Holds two inductive switches in a clamp's housing, and draws out to the rear. Datum: rod axis, joint plane, bottom face; places x forward/z up, mm.

- Bed: 15.5 deep from the joint plane, z 0 to 152, round a housing wall whose rear is x −61, z 24 to 135.
- Housing's rear contour, not to be exceeded: −61.9/152, −73.5/141, −73.5/120, −69/120, −69/41, −76/41, −84.5/32, −84.5/27, −66.5/27, −66.5/0. A bracket bears at x −69.
- Switches: 8 × 8 × 25, tips at x −22, M3 holes 14.5 and 21 behind. One at z 6.8 looks up, one at z 143.5 looks down; each needs ±0.6 of height setting.
- Moving targets reach x −31.
- Cables: 2.5 thick, to a connector box that covers the rear at x −66.5 from z 15 to 27.
- Screws, 11.5 from the joint plane: M4 forward into the wall at z 127; M3 up from the box at x −75.5.
- Spatter outside; 1,000 a year.

Both switch heights must hold to tenths of a millimetre, and the outside closes a gap in an aluminium housing. So the carrier is milled from 6061-T6 and anodised.

It is a C-shaped plate, 15.3 mm thick, with 0.1 mm of play in its bed. Two arms reach in above and below the housing's wall and end at x −32, 1 mm behind the moving targets. Only the switches go further. The rear contour lies 0.2 mm inside the housing's, so a bracket bears on the housing and never on this piece.

One channel, 8 mm deep, beds the switches flush and leads their cables to the box, the upper one down and the lower one up. It leaves a rear wall at least 2.6 mm thick against spatter, and opens only behind the connector box.

The switch screws pass through upright slots, 3.4 mm wide with ±0.6 mm of travel. Their heads sit in a 3 mm step on the other face, which leaves 4.3 mm of metal to clamp on.

CAD program (build123d, mm):

```python
"""Sensor carrier. x is the brief's x, and y is the brief's z plus 187; z = 0 is the face at the joint plane, and z runs into the bed."""

import functools
import math
from collections import namedtuple
from build123d import *

PITCH = {3: 0.5, 4: 0.7, 5: 0.8, 8: 1.25, 10: 1.5, 12: 1.75}
TAP_DRILL = {3: 2.5, 4: 3.3, 5: 4.2, 8: 6.8, 10: 8.5, 12: 10.2}
DRILL_POINT = 140
Bore = namedtuple("Bore", "d depth pilot pilot_depth lead")  # finished size, the drilled hole under it, lead-in chamfer


def tapped(d, depth, lead=0.3):
    return Bore(d, depth, TAP_DRILL[d], depth + math.ceil(1.5 * PITCH[d] + 0.2), lead)


def point_length(d):
    return d / 2 / math.tan(math.radians(DRILL_POINT / 2))


PIVOT_X, PIVOT_Z = 42, 356
CRANK, LINK = 42, 40  # centre distances
OVER_CENTRE = 0.5  # the fork runs this far past dead centre
CLOSED_TILT = math.degrees(math.asin((PIVOT_X - LINK) / CRANK))  # the crank's lean at dead centre


def crank_pin_at(opening):
    a = math.radians(CLOSED_TILT + opening)
    return PIVOT_X - CRANK * math.sin(a), PIVOT_Z + CRANK * math.cos(a)


def fork_pin_at(opening):
    x, z = crank_pin_at(opening)
    return z - math.sqrt(max(LINK**2 - x**2, 0))


FORK_CLOSED_Z = fork_pin_at(0) + OVER_CENTRE
FORK_LUG_TOP = -73
FLAG_X = -31
FLAG_HIGH = 5
ROD_LENGTH = 158
BLOCK_HIGH = 15
BASE_HIGH = 24
HOUSING_Z = 187
BARREL_SEAT = 3
BARREL_Z = BASE_HIGH - BARREL_SEAT
BUMPER_PROUD = 1
PISTON_HIGH = 24
BLOCK_OPEN_Z = BARREL_Z + BUMPER_PROUD + PISTON_HIGH + ROD_LENGTH - BLOCK_HIGH
TOP_Z, LEDGE_Z, RECESS_Z, GUARD_Z = 423, 307, 228, 214
HEAD_FRONT, HEAD_REAR, HEAD_R, CHIN_R, NECK_R = 76, -36, 18, 12, 15
WING_X, WING_Z, NECK_Z = -73.5, 328, 363.5
FOOT_X, FRONT_X, REAR_X = 66.5, 62, -69  # the foot, and the two mounting faces
GUARD_X, GUARD_TOP_X, GUARD_NOSE_Z = -84.5, -76, 219
CHAMBER_Y = 15.5
CHAMBER_R = 5
BOX_X = (GUARD_X - FOOT_X) / 2
WALL_X, WALL_Z, LANE_TOP = -61, (211, 322), 339
CARRIER_PLAY, CARRIER_SUNK, CARRIER_TIP = 0.1, 0.2, FLAG_X - 1
CARRIER_THICK = CHAMBER_Y - 2 * CARRIER_PLAY
CARRIER_SCREW_Y = -11.5
CARRIER_SCREW_Z = 314
CARRIER_HOLE_D = 4.5
CHANNEL_X, CHANNEL_LIP, CHANNEL_R = -65.3, (-63.5, 204), 3.5  # the cables' way; the lip shuts it under the box
BOX_HOLE_D = 3.4
BOX_THREAD = tapped(3, 9)
SWITCH_SIZE = 8
SWITCH_RANGE = 1.5
SWITCH_TIP = -22
SWITCH_HOLES = (14.5, 21)
SWITCH_SETTING = 0.6
SWITCH_HEAD_DEEP = 3
OPEN_SWITCH_Z = BLOCK_OPEN_Z + BLOCK_HIGH - FLAG_HIGH - BUMPER_PROUD - 0.2 - SWITCH_SIZE / 2
CLOSED_SWITCH_Z = FORK_CLOSED_Z + FORK_LUG_TOP + SWITCH_RANGE - OVER_CENTRE + SWITCH_SIZE / 2


def rounded(corners):
    """A face through corners (x, y) or (x, y, radius)."""
    with BuildSketch() as sketch:
        Polygon(*[c[:2] for c in corners], align=None)
        for x, y, r in (c for c in corners if len(c) == 3):
            fillet(sketch.vertices().sort_by_distance((x, y, 0))[0], r)
    return sketch.face()


def slot(a, b, wide):
    with BuildSketch() as sketch:
        SlotCenterPoint(((a[0] + b[0]) / 2, (a[1] + b[1]) / 2), b, wide)
    return sketch.face()


def turned(profile):
    """A solid of revolution about z through (radius, z)."""
    with BuildPart() as body:
        with BuildSketch(Plane.XZ):
            Polygon(*profile, align=None)
        revolve(axis=Axis.Z)
    return body.part


@functools.cache
def hole(b):
    """What a tapped or reamed hole takes away: its mouth is at the origin and it runs down z."""
    r, p = b.d / 2, b.pilot / 2
    return turned([(0, 0), (r + b.lead, 0), (r, -b.lead), (r, -b.depth), (p, -b.depth), (p, -b.pilot_depth), (0, -b.pilot_depth - point_length(b.pilot))])


def face_at(at, toward):
    """A place whose z points out of a face."""
    return Plane(at, z_dir=toward).location


def head_corners(bottom):
    return [(HEAD_FRONT, bottom, CHIN_R), (HEAD_FRONT, TOP_Z, HEAD_R), (HEAD_REAR, TOP_Z, HEAD_R), (HEAD_REAR, NECK_Z, NECK_R), (WING_X, WING_Z), (WING_X, bottom)]


def housing_corners():
    return [(-FOOT_X, HOUSING_Z), (FOOT_X, HOUSING_Z), (FOOT_X, RECESS_Z), (FRONT_X, RECESS_Z), (FRONT_X, LEDGE_Z), *head_corners(LEDGE_Z),
            (REAR_X, LEDGE_Z), (REAR_X, RECESS_Z), (GUARD_TOP_X, RECESS_Z), (GUARD_X, GUARD_NOSE_Z), (GUARD_X, GUARD_Z), (-FOOT_X, GUARD_Z)]


def rear_outline(inward):
    """The housing's rear from the carrier's top down to the guard, moved forward."""
    top = LANE_TOP - CARRIER_PLAY
    wing = WING_X + (top - WING_Z) * (HEAD_REAR - WING_X) / (NECK_Z - WING_Z)
    return [(x + inward, z) for x, z in ((wing, top), (WING_X, WING_Z), *housing_corners()[-7:])]


def carrier_outline():
    (under, over), low, p = WALL_Z, HOUSING_Z + CARRIER_PLAY, CARRIER_PLAY
    return rounded([*rear_outline(CARRIER_SUNK), (CARRIER_SUNK - FOOT_X, low), (CARRIER_TIP, low), (CARRIER_TIP, under - p), (WALL_X, under - p, CHAMBER_R),
                    (WALL_X, over + p, CHAMBER_R), (CARRIER_TIP, over + p), (CARRIER_TIP, LANE_TOP - p)])


def channel_outline():
    """The bed of the switches and their cables: it leaves a wall at the rear, which is open only behind the box."""
    (lip, sill), out, r = CHANNEL_LIP, 8, CHANNEL_R
    front, low, behind, wing = CARRIER_TIP + out, HOUSING_Z - out, -FOOT_X - out, rear_outline(SWITCH_SIZE / 2)[0]
    return rounded([(front, low), (front, LANE_TOP + out), (wing[0] + out, wing[1] + out), (CHANNEL_X, wing[1] + CHANNEL_X - wing[0], r), (CHANNEL_X, GUARD_Z),
                    (behind, GUARD_Z), (behind, sill), (lip, sill), (lip, low)])


def switch_slots():
    return [[(SWITCH_TIP - x, z + way * SWITCH_SETTING) for way in (-1, 1)] for z in (OPEN_SWITCH_Z, CLOSED_SWITCH_Z) for x in SWITCH_HOLES]


HEAD_STEP_X = SWITCH_TIP - SWITCH_HOLES[1] - SWITCH_SIZE / 2

with BuildPart() as carrier:
    with BuildSketch():
        add(carrier_outline())
    extrude(amount=CARRIER_THICK)
    with BuildSketch():
        add(channel_outline())
    extrude(amount=SWITCH_SIZE, mode=Mode.SUBTRACT)
    # Slots of the switches' screws, and room for their heads
    with BuildSketch():
        add([slot(a, b, BOX_HOLE_D) for a, b in switch_slots()])
    extrude(amount=CARRIER_THICK, mode=Mode.SUBTRACT)
    with Locations((HEAD_STEP_X, HOUSING_Z, CARRIER_THICK)):
        Box(-HEAD_STEP_X, LANE_TOP - HOUSING_Z, SWITCH_HEAD_DEEP, align=(Align.MIN, Align.MIN, Align.MAX), mode=Mode.SUBTRACT)
    # Its own screw, and the box's
    z = -CARRIER_SCREW_Y - CARRIER_PLAY
    with Locations(face_at((WALL_X, CARRIER_SCREW_Z, z), (1, 0, 0))):
        Hole(CARRIER_HOLE_D / 2, WALL_X - WING_X)
    with Locations(face_at((BOX_X, GUARD_Z, z), (0, -1, 0))):
        add(hole(BOX_THREAD), mode=Mode.SUBTRACT)

result = carrier.part
```
